- Fixed outer body of a robot-joint gearbox. Datum: middle of the pin row, plus toward the output.
- Holds 40 loose pins, 8 x 31.8 mm, on a 200 mm circle. Orbiting discs push them outward and sideways.
- Two bearing outer rings, 215 mm outside, 200.6 mm inside and 15 mm wide, start 16 mm each side of the datum. They must sit tight and also stop the pins.
- Oil seal 234 x 10 mm, outer face at +52 mm.
- Robot casting: 240 mm H7 bore, twelve M12 screws on a 260 mm circle. It seats at -8.5 mm from the front, or takes the body from behind, with a floor at -40.5 mm sealed by a 219.3 x 5.7 mm O-ring.
- Torque 7,840 N m in an emergency stop; tilt 3,920 N m; thrust 14.7 kN.
- It must come out of a tight casting without levers.
- 5,000 a year, in grease.

Pins, bearings and casting must share one axis, so one body carries all their seats. Ductile iron, sand cast, gives the flanged ring close to shape.

The pin land is 32 mm wide and 200.6 mm across. Each groove is an 8 mm hole that the land cuts open, leaving just under half of it. The bearing rings overlap the pin ends and keep them in. The grooves are bored last, from the ground bearing seats.

Those seats are 214.97 mm, 0.03 mm tight, with a wheel run-out 3 mm wide at each shoulder. Beyond them the bore opens to 218 mm, so the rings enter freely.

The flange is 280 mm across and 22 mm thick, with a 240 mm pilot on each side for both kinds of casting. In an emergency stop each screw's share is 7840 / (12 x 0.13) = 5.0 kN. Four M10 jacking holes between the screws press the body out. A rebate 4.6 mm deep squeezes the O-ring by 19 %. The thinnest wall, 2.5 mm, is round the seal.

The part in FreeCAD (millimetres):

```python
"""Pin housing. The middle of the pin row, the brief's datum, is at z = 44; +z is toward the output."""

import math
import FreeCAD as App
import Part
from FreeCAD import Vector

FACE_Z = 104  # output face
RIM_Z = FACE_Z - 8  # mouth of the housing
MESH_Z = 44  # between the two discs
LAND_W = 32  # pin land between the main bearings
LAND_Z0, LAND_Z1 = MESH_Z - LAND_W / 2, MESH_Z + LAND_W / 2
EDGE = 0.5  # chamfer of edges and holes
LEAD = 1  # lead-in of seats and pilots
RELIEF_W, RELIEF_H = 3, 0.5  # run-out of the grinding wheel at a main bearing's shoulder
PINS, PIN_CIRCLE, PIN_D = 40, 200, 8
MAIN_D = 215
MAIN_OUTER_W = 15
OUTER_FIT = 0.03
SEAL_D = 234
SEAL_W = 10
FLANGE_D, FLANGE_T = 280, 22
FLANGE_Z1 = RIM_Z - 60.5
FLANGE_Z0 = FLANGE_Z1 - FLANGE_T
BARREL_D = 239
PILOT_D, PILOT_L = 240, 15  # h7, centres the housing in the robot's casting
REAR_Z = FLANGE_Z0 - 10  # a second pilot on the motor's side
ROOT_R = 0.8
BOLTS, BOLT_CIRCLE, BOLT_HOLE = 12, 260, 13  # ISO 273 fine, for M12
JACKS, JACK_D, JACK_START = 4, 10, 45  # M10 jacking holes
LAND_D = PIN_CIRCLE + 0.6
CLEAR_D = MAIN_D + 3  # the bearings pass it on their way in
REBATE_D, REBATE_DEPTH = 230, 4.6  # JIS B 2406 face seat for G220


def polar(radius, angle):
    return radius * math.cos(math.radians(angle)), radius * math.sin(math.radians(angle))


BOLT_AT = [polar(BOLT_CIRCLE / 2, 360 / BOLTS * k) for k in range(BOLTS)]
PIN_AT = [polar(PIN_CIRCLE / 2, 360 / PINS * k) for k in range(PINS)]
JACK_AT = [polar(BOLT_CIRCLE / 2, JACK_START + 360 / JACKS * k) for k in range(JACKS)]


def half_section(points):
    """A face to revolve about z, from (radius, z) corners; a third number chamfers that corner."""
    corners = []
    for i, p in enumerate(points):
        corner = Vector(p[0], 0, p[1])
        if len(p) == 3:
            for q in (points[i - 1], points[(i + 1) % len(points)]):
                along = Vector(q[0], 0, q[1]) - corner
                along.normalize()
                corners.append(corner + along * p[2])
        else:
            corners.append(corner)
    return Part.Face(Part.makePolygon(corners + corners[:1]))


def cut_round(part, places, points):
    """Takes a turned shape, given as (radius, z) from the axis back to the axis, out of the part at each place."""
    tool = half_section(points).revolve(Vector(0, 0, 0), Vector(0, 0, 1), 360)
    tools = []
    for x, y in places:
        # the tool's seam faces the housing's axis, so that it doesn't split a pin groove
        angle = math.degrees(math.atan2(y, x)) + 180
        placement = App.Placement(Vector(x, y, 0), App.Rotation(Vector(0, 0, 1), angle))
        tools.append(tool.transformed(placement.toMatrix()))
    return part.cut(tools)


def through_hole(d, z0, z1, edge=EDGE):
    """The half section of a through hole with both mouths chamfered."""
    return [(0, z0), (d / 2 + edge, z0), (d / 2, z0 + edge), (d / 2, z1 - edge), (d / 2 + edge, z1), (0, z1)]


seat, clear = (MAIN_D - OUTER_FIT) / 2, CLEAR_D / 2
low, high = LAND_Z0 - MAIN_OUTER_W - LEAD, LAND_Z1 + MAIN_OUTER_W + LEAD
step = (PILOT_D - BARREL_D) / 2
housing = half_section([
    # outside: rear pilot, flange, front pilot, barrel
    (PILOT_D / 2, REAR_Z, LEAD), (PILOT_D / 2, FLANGE_Z0), (FLANGE_D / 2, FLANGE_Z0, LEAD), (FLANGE_D / 2, FLANGE_Z1, LEAD),
    (PILOT_D / 2, FLANGE_Z1), (PILOT_D / 2, FLANGE_Z1 + PILOT_L), (BARREL_D / 2, FLANGE_Z1 + PILOT_L + step), (BARREL_D / 2, RIM_Z, EDGE),
    # inside: seal bore, upper seat, pin land, lower seat, O-ring rebate
    (SEAL_D / 2, RIM_Z, EDGE), (SEAL_D / 2, RIM_Z - SEAL_W), (clear, RIM_Z - SEAL_W, EDGE), (clear, high + clear - seat), (seat, high),
    (seat, LAND_Z1 + RELIEF_W), (seat + RELIEF_H, LAND_Z1 + RELIEF_W), (seat + RELIEF_H, LAND_Z1), (LAND_D / 2, LAND_Z1),
    (LAND_D / 2, LAND_Z0), (seat + RELIEF_H, LAND_Z0), (seat + RELIEF_H, LAND_Z0 - RELIEF_W), (seat, LAND_Z0 - RELIEF_W),
    (seat, low), (clear, low - clear + seat), (clear, REAR_Z + REBATE_DEPTH, EDGE), (REBATE_D / 2, REAR_Z + REBATE_DEPTH), (REBATE_D / 2, REAR_Z, EDGE),
]).revolve(Vector(0, 0, 0), Vector(0, 0, 1), 360)
# roots of the two pilots at the flange
roots = [
    e for e in housing.Edges
    if isinstance(e.Curve, Part.Circle)
    and abs(e.Curve.Radius - PILOT_D / 2) < 1e-4
    and min(abs(e.Curve.Center.z - z) for z in (FLANGE_Z0, FLANGE_Z1)) < 1e-4
]
housing = housing.makeFillet(ROOT_R, roots)
# pin grooves, with a lead-in at each end
housing = cut_round(housing, PIN_AT, through_hole(PIN_D, LAND_Z0, LAND_Z1))
housing = cut_round(housing, BOLT_AT, through_hole(BOLT_HOLE, FLANGE_Z0, FLANGE_Z1))
housing = cut_round(housing, JACK_AT, through_hole(JACK_D, FLANGE_Z0, FLANGE_Z1, EDGE / 2))

result = housing
Part.show(result)
```
